The right foot of a heated, walking manikin fills a shoe of size 41: from the ankle axis its skin reaches 194 mm forward, 62 mm back and 75 mm down, the heater included; this is wound over the foot 0.8 mm thick, with a cut-out of 8 × 20 × 4 mm beneath, in the sole 58 mm ahead of the axis. The leg ends in a ball of 32 mm radius on the ankle axis and a 44 mm ring from 35 to 61 mm below it, tapped M5 at both sides 54 mm below; a lead comes down through the ring and ends in a coupling 7 mm thick and 26 mm long, which must be stowed in the foot. An M10 pivot bolt lies along the ankle axis, and its end stands 36 mm outward from the middle of the ball. The ankle tilts 20° up and down and holds 10 N m under a boot of 1.4 kg; two are needed a year.

Sintered PA12 gives the toes, the seat and the pocket in one piece, with no tooling for two feet a year.

Round the ankle and in the heel the foot is solid, because the ring's seat must pass on the boot's load. Only the forefoot is hollow, from about 40 to 170 mm ahead of the axis. A passage 28 mm wide leads from the ring's seat into it, and there the coupling is stowed.

The ring's bore is 44.4 mm, and M5 × 20 countersunk screws hold it from both sides. A cup of 32.8 mm radius clears the ball, and a groove of 16 mm radius across the top clears the pivot bolt. Before and behind the axis the top slopes down by 12°; with an equal slope on the leg's side the gap opens to 24°, enough for the 20° of tilt. Under that gap the instep stays closed.

The cut-out lies in a pocket in the sole, over a 2.5 mm floor.

The model, in CadQuery:

```python
"""Right foot."""

import math
import cadquery as cq

SOLE = 75
WALL = 5
SEAT_PLAY = 0.4
RING_H = 26
RING_WALL = 7
RING_SCREW_Z = 19
SMALL_RING_D = 44
ANKLE = dict(shank=35, ball=32, ring=SMALL_RING_D, clear=(12, 12))  # clear: the skin's cut before and behind the axis
FOOT = [(-194, -20, -4, 61, 68, 2.2, 0), (-189, -33, 13, 55, 72, 2.5, 0), (-174, -42, 32, 51, 74, 2.8, 0.05), (-142, -48, 45, 45, SOLE, 3, 0.1),  # rows from toe to heel; y is the depth under the ankle
        (-106, -45, 47, 33, SOLE, 2.9, 0.2), (-72, -40, 44, 17, SOLE, 2.8, 0.25), (-40, -39, 41, 0, SOLE, 2.9, 0.15), (0, -39, 39, -12, SOLE, 3.2, 0.03),
        (28, -36, 36, -6, SOLE, 3, 0.05), (46, -30, 30, 10, SOLE, 2.7, 0.15), (57, -20, 20, 30, 72, 2.3, 0.1), (62, -7, 7, 47, 62, 2, 0)]
COAT = 0.8
ZONE_Z, ZONE_ANGLE = -58, 90  # height and side of the cut-out
CUT_OUT, CUT_OUT_POCKET, PAD, PAD_FLOOR, BED = (8, 20, 4), (9, 28), (14, 34), 2.5, 1  # BED: resin between a part and the winding over it
ZONE_LEAD_Y, ZONE_LEAD_HOLE = 11.5, 3.6


def sin(degrees):
    return math.sin(math.radians(degrees))


def cos(degrees):
    return math.cos(math.radians(degrees))


def tan(degrees):
    return math.tan(math.radians(degrees))


def last_below(values, v):
    """The index of the last of the rising values that is not above v."""
    return sum(value <= v for value in values) - 1


def level(rows, z):
    """The row at z, on curves that pass through the given rows and never overshoot them."""
    z = min(max(z, rows[0][0]), rows[-1][0])
    k = min(last_below([r[0] for r in rows], z), len(rows) - 2)
    a, b = rows[k], rows[k + 1]
    h, t = b[0] - a[0], (z - a[0]) / (b[0] - a[0])

    def slope(i, c):
        rates = [(rows[j + 1][c] - rows[j][c]) / (rows[j + 1][0] - rows[j][0]) for j in (i - 1, i) if 0 <= j < len(rows) - 1]
        p, q = rates[0], rates[-1]
        return 2 * p * q / (p + q) if p * q > 0 else 0

    return [(1 + 2 * t) * (1 - t) ** 2 * a[c] + t * (1 - t) ** 2 * h * slope(k, c) + t * t * (3 - 2 * t) * b[c] + t * t * (t - 1) * h * slope(k + 1, c) for c in range(1, 7)]


def inset(rows, z, wall):
    """The row at z, a wall's thickness inside the skin."""
    near = [(level(rows, z + wall * sin(a)), wall * cos(a)) for a in range(-90, 91, 15)]
    return [(min if c % 2 else max)(row[c] + (-w if c % 2 else w) for row, w in near) for c in range(4)] + level(rows, z)[4:]


def spot(row, z, angle):
    """The point of a row's outline at an angle from +x."""
    x0, x1, y0, y1, n, narrow = row
    r = (abs(cos(angle)) ** n + abs(sin(angle)) ** n) ** (-1 / n)
    x = (x1 - x0) / 2 * r * cos(angle) * (1 - narrow * min(r * sin(angle), 0) ** 2)
    y = (y1 - y0) / 2 * r * sin(angle)
    return cq.Vector((x0 + x1) / 2 + x, (y0 + y1) / 2 + y, z)


def skin(rows, z0, z1, wall, step=14, points=24, seam=45):
    """A smooth solid through the rows from z0 to z1, a wall's thickness inside the skin."""
    fine = [(z, inset(rows, z, wall)) for z in (z0 + (z1 - z0) * k / 300 for k in range(301))]
    run = [0]
    for a, b in zip(fine, fine[1:]):
        run.append(run[-1] + math.hypot(b[0] - a[0], max(abs(v - u) for u, v in zip(a[1][:4], b[1][:4]))))
    count, sections = max(round(run[-1] / step), 5), []
    seam = points * seam // 360
    for k in range(count + 1):
        i = min(last_below(run, run[-1] * k / count), 299)
        z = fine[i][0] + (fine[i + 1][0] - fine[i][0]) * (run[-1] * k / count - run[i]) / (run[i + 1] - run[i])
        row, arcs = inset(rows, z, wall), []
        at = lambda j: spot(row, z, 360 * j / points)
        for j0, j1 in ((seam, points // 2 - seam), (points // 2 - seam, points + seam)):  # the back, and round the front
            ways = [(at(j + 0.05) - at(j - 0.05)) * 10 for j in (j0, j1)]
            arcs.append(cq.Edge.makeSpline([at(j) for j in range(j0, j1 + 1)], tangents=ways, parameters=list(range(j1 - j0 + 1)), scale=False))
        sections.append(cq.Wire.assembleEdges(arcs))
    return cq.Workplane(obj=cq.Solid.makeLoft(sections))


def pad_place():
    """The seat of the cut-out. Its z axis points out; its y axis follows the skin over the cut-out's length."""

    def at(a, h):
        return spot(inset(FOOT, h, COAT), h, a)

    across = at(ZONE_ANGLE + 1, ZONE_Z) - at(ZONE_ANGLE - 1, ZONE_Z)
    along = at(ZONE_ANGLE, ZONE_Z + CUT_OUT[1] / 2) - at(ZONE_ANGLE, ZONE_Z - CUT_OUT[1] / 2)
    plane = cq.Plane(at(ZONE_ANGLE, ZONE_Z), across, across.cross(along))
    return cq.Workplane(plane).workplane(offset=-BED - CUT_OUT[2])


def wedge(hinge):
    """All that lies above the cut at which the shell ends beside a hinge."""
    front, back = hinge["clear"]
    corners = [(-90, -90 * tan(front)), (0, 0), (90, -90 * tan(back)), (90, 30), (-90, 30)]
    return cq.Workplane("YZ").workplane(offset=-90).polyline(corners).close().extrude(180)


def socket(body, hinge):
    """The end of a shell that holds a hinge's tongue: a cup for the ball, a groove across for the pivot bolt, and a seat for the ring."""
    groove = cq.Workplane("YZ").workplane(offset=-100).circle(16).extrude(200)
    seat = cq.Workplane("XY").circle((hinge["ring"] + SEAT_PLAY) / 2).extrude(-(hinge["shank"] + RING_H)).rotate((0, 0, 0), (0, 0, 1), 45)
    bore = cq.Workplane("XY").circle(hinge["ring"] / 2 - RING_WALL).extrude(-(hinge["shank"] + RING_H + 9))
    cup = cq.Workplane("XY").sphere(hinge["ball"] + 0.8).rotate((0, 0, 0), (0, 1, 0), -90)
    return body.cut(wedge(hinge)).cut(groove).cut(seat).cut(bore).cut(cup)


def countersinks():
    """The countersunk M5 screws through the shell into the ring, one on each side."""
    length = 20
    return (
        cq.Workplane("XZ", origin=(35.5 + 0.15, 0, -(ANKLE["shank"] + RING_SCREW_Z)))
        .polyline([(-length, 0), (-length, 2.75), (-3, 2.75), (0, 5.75), (90, 5.75), (90, 0)])
        .close()
        .revolve(360, (0, 0, 0), (1, 0, 0))
        .mirror("YZ", union=True)
    )


def make_left_foot():
    # the room, with the wall under the ankle's gap and the floor of the cut-out's pocket kept out of it
    gap = wedge(ANKLE).translate((0, 0, -WALL)).rotate((0, 0, 0), (1, 0, 0), 90)
    floor = pad_place().workplane(offset=-PAD_FLOOR).box(*PAD, 12, centered=(True, True, False))
    room = skin(FOOT, -170, -40, WALL, step=11, seam=-45).cut(gap).cut(floor)

    # the pocket into which the cut-out is set from outside, with a hole for the zone's lead
    pocket = pad_place().box(*CUT_OUT_POCKET, 12, centered=(True, True, False))
    lead_hole = pad_place().center(0, ZONE_LEAD_Y).circle(ZONE_LEAD_HOLE / 2).extrude(-2 * PAD_FLOOR)

    last = skin(FOOT, FOOT[0][0] + COAT, FOOT[-1][0] - COAT, COAT, step=9, points=32, seam=-45)
    last = last.cut(room).cut(pocket).cut(lead_hole)

    foot = socket(last.rotate((0, 0, 0), (1, 0, 0), -90), ANKLE).cut(countersinks())
    bottom = WALL + 3.5 - SOLE
    lead_way = cq.Workplane("XY", origin=(-14, -42, bottom)).box(28, 42, -42 - bottom, centered=False)  # way for the lead and its coupling
    return foot.cut(lead_way)


def make_right_foot():
    return make_left_foot().mirror("YZ")


result = make_right_foot()
```
